- Clamps a sleeve and a bearing's inner ring on the hollow stub shaft of a camera ball's tilt axis.
- Datum: the end face of the sleeve, 15 inside and 17.5 outside (mm).
- Shaft: fine thread 15 x 0.75, from 0.4 to 4 beyond the face, where the shaft ends.
- Just behind the face, 0.5 away, a magnet ring 20.9 across stands on the sleeve. The nut mustn't touch it.
- A metal bench runs past, 11 from the axis.
- It is tightened before the bench is fitted, and is then open from the shaft's end and from the side. Later a camera or a slip ring stands in front of the shaft's end.
- The joint passes 0.11 N m at most. Vibration; thread lock is allowed.
- Two per pod: 200 a year.

The shaft reaches 4 mm past the sleeve and the bench allows a radius of 11 mm. The nut is therefore a plain ring, 20 mm across and 3.5 mm thick, with 3.1 mm of thread engaged and 1 mm clear of the bench.

It bears on the sleeve with a nose 18 mm across and 0.5 mm high. The wider body thus stays 1 mm from the magnet ring. To pass 0.11 N m by friction alone, at 0.15 and a mean radius of 8.1 mm, the clamp needs only 110 / (0.15 x 8.1) = 90 N, which this thread gives easily.

Flats could be reached from the side, but would bring a steel spanner to within 1 mm of the magnet ring, which pulls at it. So two holes in the end face take a pin spanner. They are 1.2 mm wide and 2 mm deep on a 17.5 mm circle, midway between thread and rim. The nut is turned and threaded from 303 bar, which cuts cleanly and doesn't rust, and is then drilled.

The part in FreeCAD (millimetres):

```python
"""Tilt nut."""

import FreeCAD as App
import Part
from FreeCAD import Vector

TILT_BEARING = (15, 24, 5)
TILT_NUT_D = 20
NUT_T = 3.5
NUT_PIN_D = 1.2


def drilled(shape, places, d, depth):
    for place in places:
        shape = shape.cut(Part.makeCylinder(d / 2, depth, place, Vector(0, 0, -1)))
    return shape


def nut_outside(d, nose):
    body = Part.makeCylinder(d / 2, NUT_T - 0.5, Vector(0, 0, 0.5))
    return body.fuse(Part.makeCylinder(nose / 2, 0.5))


def nut_pins(bore, d):
    r = (bore + d) / 4
    return [Vector(r, 0, NUT_T), Vector(-r, 0, NUT_T)]


def ring_nut(bore, d, nose):
    """Bears on z = 0 with its nose; turned by a pin spanner."""
    nut = nut_outside(d, nose).cut(Part.makeCylinder(bore / 2, NUT_T + 2, Vector(0, 0, -1)))
    nut = drilled(nut, nut_pins(bore, d), NUT_PIN_D, 2)
    return nut.removeSplitter()


def make_tilt_nut():
    return ring_nut(TILT_BEARING[0], TILT_NUT_D, TILT_NUT_D - 2)


result = make_tilt_nut()
Part.show(result)
```
